This is one side cover for the base of a floor-standing ball launcher, 3,000 a year. It hides mains wiring, so flammability counts; shoes and stray balls will hit it.

Datum: the mast's axis on top of the base plate; x forward, z up, y outward from the middle plane.

- It closes against a central housing. That housing's side lies at y = 40 up to x = 252 and at y = 49 ahead of it, leaning in 1° toward the top. Two openings in that side let wiring, switch and screw bosses through: x = -20.5 to 114 at the foot, up to z = 161, and x = 150 to 346 at the foot, up to z = 164. Their ends lean in 3.5°. A round collar of 77 mm radius stands at x = 252.
- The housing's rear lug on the base plate is 3 mm high, spans x = -30.5 to -20.5 and reaches y = 49.2. Its outer corners have a 4 mm radius.
- Wiring and a circuit board reach 88 mm from that collar's axis.
- Four 3.5 mm thread-forming screws arrive from the opposite cover at (x, z) = (100, 52), (84, 152), (332, 26) and (332, 112). Their joint face is y = 40, and they enter 13.5 mm.
- A snap-in mains switch needs a 19.2 by 12.9 mm opening at (9, 134).
- A bowl overhangs from z = 190.

No screw heads may show on this side.

The cover must enclose a large curved space and accept hidden screws, with mains behind it. Injection-moulded ABS of V0 grade suits that, painted outside.

The wall is 2.5 mm. Round the collar's axis the cover swells to a drum of 98 mm radius, so its inside, at 95.5 mm, clears the wiring. Elsewhere it stays flatter, 54 to 66 mm from the middle plane. The top is at 173 mm, under the bowl.

Its edges follow the central housing with the same 1° lean, and leave 0.3 mm round the collar. The four screw bosses are 7 mm across, end at y = 40 and have blind 2.8 mm pilot holes, so nothing shows outside.

The bottom edge hangs 0.7 mm above the base plate. The mould's gate is there, and what is left of it must not lift the cover. A plain rounded inside of the rear corner would run 0.3 mm into the housing's lug. So the lug's outline, enlarged by 0.5 mm, is cut out of the wall's inside up to z = 3.5; 1.7 mm of wall stays. A shallow raised panel and two ribs round the drum break up the large faces. The panel is hollow behind, and the hollow runs on to x = 175.5, where it opens into the drum. If it stopped at x = 160, the wall from there to about x = 168 would be 4.3 mm thick instead of 2.5 mm, and would sink visibly.

The part in FreeCAD (millimetres):

```python
"""Near cover. It stands on the -y side: y outward in the brief is -y here. The feeder's axis is the collar's, and the core is the central housing."""

import math

import FreeCAD as App
import Part
from FreeCAD import Vector

WALL = 2.5
DRAFT = 1
PIN_DRAFT = 0.6
VESTIGE = 0.7  # room for what is left of a mould's gate
SEAM = 0.3
PILOT = {2.9: 2.3, 3.5: 2.8}
BOSS = {2.9: 6, 3.5: 7}
FEEDER_X = 252
COVER_REAR, COVER_FRONT, COVER_H = -39, 368, 173
COVER_FLANK = (54, 62)  # half width at the rear, and at the feeder's axis
DRUM_R, COVER_NOSE, COVER_EDGE = 98, 66, 22
PANEL = (12, 182, 31, 128)  # the raised panel: x from, x to, z from, z to
RIB_Z, RIB_W, RELIEF = (63, 87), 10, 1.8
SWITCH_AT, SWITCH_CUT = (9, 134), (19.2, 12.9)
CORE_HALF = 40
NOSE_HALF = 49
RING_R = 77
RING_H = 191
LUG, LUG_H, LUG_R = (-30.5, -20.5, 49.2), 3, 4  # the core's rear lug: x from, x to, and how far out it reaches; its height; its corners' radius
LUG_ROOM = 0.5
COVER_SCREWS = [(100, 52), (84, 152), (332, 26), (332, 112)]  # x, z
COVER_JOINT = 40  # how far to the near side the covers' bosses meet
PLAN = App.Placement()
SIDE = App.Placement(Vector(), App.Rotation(Vector(1, 0, 0), 90))  # profiles in x, z; heights run toward the near side
FRONT = App.Placement(Vector(), App.Rotation(Vector(1, 1, 1), 120))  # profiles in y, z; heights run forward


def slope(angle):
    return math.tan(math.radians(angle))


def shifted(plane, x, y, z):
    return plane * App.Placement(Vector(x, y, z), App.Rotation())


def outline(*corners):
    """A closed polygon; a corner's third number is its radius."""
    points = [Vector(corner[0], corner[1], 0) for corner in corners]
    knots = []
    for i, corner in enumerate(corners):
        p = points[i]
        if len(corner) < 3:
            knots.append((p,))
            continue
        radius = corner[2]
        back = (points[i - 1] - p).normalize()
        ahead = (points[(i + 1) % len(points)] - p).normalize()
        half = back.getAngle(ahead) / 2
        inward = (back + ahead).normalize()
        reach = radius / math.tan(half)
        middle = p + inward * (radius / math.sin(half) - radius)
        knots.append((p + back * reach, middle, p + ahead * reach))
    edges = []
    for i, knot in enumerate(knots):
        if len(knot) == 3:
            edges.append(Part.Arc(*knot).toShape())
        edges.append(Part.LineSegment(knot[-1], knots[(i + 1) % len(knots)][0]).toShape())
    return Part.Wire(edges)


def prism(wire, start, end, plane=PLAN):
    """Extrudes a profile from one height to another."""
    solid = Part.Face(wire).extrude(Vector(0, 0, end - start))
    solid.Placement = shifted(plane, 0, 0, start)
    return solid


def turned(corners, at=(0, 0), plane=PLAN):
    """Revolves an outline of (radius, height) about the plane's normal through a point."""
    points = [Vector(r, 0, h) for r, h in corners]
    solid = Part.Face(Part.makePolygon(points + points[:1])).revolve(Vector(0, 0, 0), Vector(0, 0, 1), 360)
    solid.Placement = shifted(plane, at[0], at[1], 0)
    return solid


def peg(d, start, end, at=(0, 0), lean=0, plane=PLAN):
    """A round boss or hole, d across at its start; it widens toward the end by a draft of lean degrees."""
    return turned([(0, start), (d / 2, start), (d / 2 + abs(end - start) * slope(lean), end), (0, end)], at, plane)


def pilot(screw, mouth, depth, at, plane=PLAN):
    """The cored hole of a thread-forming screw, with its lead-in; depth has the sign of its way."""
    r, lead = PILOT[screw] / 2, math.copysign(0.5, depth)
    return turned([(0, mouth), (r + 0.4, mouth), (r, mouth + lead), (r - abs(depth) * slope(PIN_DRAFT), mouth + depth), (0, mouth + depth)], at, plane)


def flank_y(x):
    return COVER_FLANK[0] + (COVER_FLANK[1] - COVER_FLANK[0]) * (x - COVER_REAR) / (FEEDER_X - COVER_REAR)


def blend(start, along, radius, drum):
    """The arc that eases a wall into the drum: its points on the wall, midway and on the drum. The wall runs from start, abreast of the feeder's axis."""
    feeder = Vector(FEEDER_X, 0, 0)
    out = Vector(along.y, -along.x, 0) * math.copysign(1, along.x)
    offset = start + out * radius - feeder
    lead = offset.dot(along)
    reach = math.sqrt((drum + radius) ** 2 - offset.Length ** 2 + lead ** 2) - lead
    centre = feeder + offset + along * reach
    on_wall = centre - out * radius
    on_drum = feeder + (centre - feeder) * (drum / (drum + radius))
    middle = centre + (on_wall + on_drum - centre * 2).normalize() * radius
    return on_wall, middle, on_drum


def cover_body(inset):
    """The near side of the base: flank, drum and nose under one rounded edge."""
    rear, front, nose = COVER_REAR + inset, COVER_FRONT - inset, COVER_NOSE - inset
    drum = DRUM_R - inset
    rearward = Vector(COVER_REAR - FEEDER_X, COVER_FLANK[1] - COVER_FLANK[0], 0).normalize()
    flank = blend(Vector(FEEDER_X, inset - COVER_FLANK[1], 0), rearward, 14 + inset, drum)
    snout = blend(Vector(FEEDER_X, -nose, 0), Vector(1, 0, 0), 45 + inset, drum)
    a = Vector(rear - 5, 0, 0)
    b = Vector(rear - 5, inset - flank_y(rear - 5), 0)
    c = Vector(front + 5, -nose, 0)
    d = Vector(front + 5, 0, 0)
    plan = Part.Wire([
        Part.LineSegment(a, b).toShape(),
        Part.LineSegment(b, flank[0]).toShape(),
        Part.Arc(*flank).toShape(),
        Part.Arc(flank[2], Vector(FEEDER_X, -drum, 0), snout[2]).toShape(),
        Part.Arc(snout[2], snout[1], snout[0]).toShape(),
        Part.LineSegment(snout[0], c).toShape(),
        Part.LineSegment(c, d).toShape(),
        Part.LineSegment(d, a).toShape(),
    ])
    side = outline((rear, -40), (front, -40), (front, COVER_H - inset, 68 - inset), (rear, COVER_H - inset, 26 - inset))
    body = prism(plan, -40, COVER_H + 10).common(prism(side, 0, 110, SIDE))
    rim = [e for e in body.Edges if e.BoundBox.YMax < -1 and e.BoundBox.ZMax > 0 and (e.BoundBox.ZMin > 0 or not rear + 1 < e.CenterOfMass.x < front - 1)]
    return body.makeFillet(COVER_EDGE - inset, rim)


def flank_plane():
    """The flat outside of the near cover; x and z on it are nearly those of the base."""
    angle = math.degrees(math.atan2(COVER_FLANK[0] - COVER_FLANK[1], FEEDER_X - COVER_REAR))
    return App.Placement(Vector(0, -flank_y(0), 0), App.Rotation(Vector(0, 0, 1), angle) * App.Rotation(Vector(1, 0, 0), 90))


def raised_panel(wire, start, end):
    """A panel on the flank with 45 degree sides from start to end; its foot reaches 3 deeper."""
    height = end - start
    solid = Part.Face(wire).extrude(Vector(0, 0, height + 3))
    top = [e for e in solid.Edges if e.BoundBox.ZMin > height + 2]
    solid = solid.makeChamfer(height, top)
    solid.Placement = shifted(flank_plane(), 0, 0, start - 3)
    return solid


def cover_seat():
    """What the core takes out of a side cover."""
    seat = []
    for x0, x1, half in ((-90, FEEDER_X, CORE_HALF), (FEEDER_X, 420, NOSE_HALF)):
        seat.append(prism(outline((110, -50), (-half - 50 * slope(DRAFT), -50), (230 * slope(DRAFT) - half, 230), (110, 230)), x0, x1, FRONT))
    seat.append(peg(2 * (RING_R + SEAM), RING_H, -50, (FEEDER_X, 0), DRAFT))
    (x0, x1, reach), r = LUG, LUG_R + LUG_ROOM  # the lug bites into the cover's rounded rear corner
    seat.append(prism(outline((x0 - LUG_ROOM, 0), (x1 + LUG_ROOM, 0), (x1 + LUG_ROOM, -reach - LUG_ROOM, r), (x0 - LUG_ROOM, -reach - LUG_ROOM, r)), 0, LUG_H + LUG_ROOM))
    return seat


def rib(r, z, half):
    return [(r - 2, z - half - 2), (r + RELIEF, z - half + RELIEF), (r + RELIEF, z + half - RELIEF), (r - 2, z + half + 2)]


def side_cover(boss, ends):
    """A cover as it stands on the near side, with bosses of that diameter; each has its place and the height at which it ends."""
    x0, x1, z0, z1 = PANEL
    reliefs = [raised_panel(outline((x0, z0, 20), (x1, z0), (x1, z1), (x0, z1, 26)), -0.5, RELIEF)]
    for z in RIB_Z:
        reliefs.append(turned(rib(DRUM_R, z, RIB_W / 2), (FEEDER_X, 0)))
        reliefs.append(prism(outline((148, z), (186, z - RIB_W / 2), (186, z + RIB_W / 2)), 1, RELIEF + 0.6, flank_plane()))
    cover = cover_body(0).fuse(reliefs).removeSplitter()
    cover = cover.cut(Part.makeBox(460, 130, 50 + VESTIGE, Vector(-60, -120, -50)))  # the covers hang on their screws, clear of the plate

    hollows = [raised_panel(outline((x0 + 2, z0 + 2, 18), (x1 - 2, z0 + 2), (x1 - 2, z1 - 2), (x0 + 2, z1 - 2, 24)), -WALL - 0.5, RELIEF - WALL)]  # it opens into the drum
    for z in RIB_Z:
        hollows.append(turned(rib(DRUM_R - WALL, z, RIB_W / 2 - 1), (FEEDER_X, 0)))
    cavity = cover_body(WALL).fuse(hollows + cover_seat()).removeSplitter()
    cavity = cavity.cut([peg(boss, end, 100, at, PIN_DRAFT, SIDE) for at, end in ends])
    return cover.cut(cavity)


cover = side_cover(BOSS[3.5], [(at, COVER_JOINT) for at in COVER_SCREWS])
holes = []
for at in COVER_SCREWS:
    holes.append(pilot(3.5, COVER_JOINT, (flank_y(at[0]) if at[0] < FEEDER_X else COVER_NOSE) - COVER_JOINT - 2, at, SIDE))
(x, z), (w, h) = SWITCH_AT, SWITCH_CUT
holes.append(prism(outline((x - w / 2, z - h / 2), (x + w / 2, z - h / 2), (x + w / 2, z + h / 2), (x - w / 2, z + h / 2)), -5, 5, flank_plane()))

result = cover.cut(holes).removeSplitter()
Part.show(result)
```
